Long metal rods carry the robot's swinging links, and something has to stop those links sliding off. By the time it is fitted, the rod's ends are hard to reach. Pupils must therefore put it on from the side by finger pressure, and take it off again.

The rod is 4.76 mm across. At each place it has a groove 4.2 mm in diameter and 1.2 mm wide, which is the datum. An 8 mm length of rod is free, centred on the groove. The nearest beam comes to 4.3 mm from the rod's axis, but the way in from one side is open. A link may rub on either end face. Sideways pushes on the robot load the piece along the rod with up to 10 N. Make 280,000 a year.

Fitting from the side means an open ring that springs. Acetal springs well and runs quietly against the links, and the C shape comes out of a plain two-plate mould parted at half length.

The collar is 7.3 mm across and 7.8 mm long. Its bore is 4.85 mm, so it sits loosely on the rod with a wall of about 1.2 mm. The mouth narrows to 4.1 mm about 1.4 mm past the rod's middle, and each jaw gives about 0.33 mm as the rod goes through. A 25° flare outside the throat guides it on.

Grip alone would creep along the rod. A rib 1 mm wide, with a 4.3 mm bore, therefore drops into the groove. It overlaps the rod's shoulder by 0.23 mm over about 60 % of the way round, some 2 mm², so 10 N presses with about 5 MPa. Both ends are alike, so it can't be fitted the wrong way round.

CAD program (build123d, mm):

```python
"""Rod collar. Open toward +X. It snaps onto a support rod from the side, and the rib in its middle lies in the rod's groove."""

import math
from build123d import *

DRAFT = 0.6
BEAM_T = 7.8
BUSH_D = 7.3
COLLAR_BORE, COLLAR_RIB_D, COLLAR_RIB_W = 4.85, 4.3, 1  # the bore clears the rod, and the rib lies in its groove
COLLAR_THROAT, COLLAR_THROAT_AT, COLLAR_LIP_AT, COLLAR_FLARE = 4.1, 1.4, 2.2, 25  # the open side, which snaps over the rod
length = BEAM_T

lip = COLLAR_THROAT / 2 + (COLLAR_LIP_AT - COLLAR_THROAT_AT) * math.tan(math.radians(COLLAR_FLARE))
mouth = [(0, COLLAR_THROAT / 2), (COLLAR_THROAT_AT, COLLAR_THROAT / 2), (COLLAR_LIP_AT, lip), (COLLAR_LIP_AT, BUSH_D), (BUSH_D, BUSH_D)]
with BuildPart() as collar:
    with BuildSketch():
        Circle(BUSH_D / 2)
        Circle(COLLAR_RIB_D / 2, mode=Mode.SUBTRACT)
    extrude(amount=length / 2, taper=DRAFT)
    with BuildSketch(Plane.XY.offset(COLLAR_RIB_W / 2)):
        Circle(COLLAR_BORE / 2)
    extrude(amount=length / 2, taper=-DRAFT, mode=Mode.SUBTRACT)
    with BuildSketch():
        Polygon(*[(x, -y) for x, y in mouth], *mouth[::-1], align=None)
    extrude(amount=length / 2, taper=-DRAFT, mode=Mode.SUBTRACT)
    mirror(about=Plane.XY)

result = collar.part
```
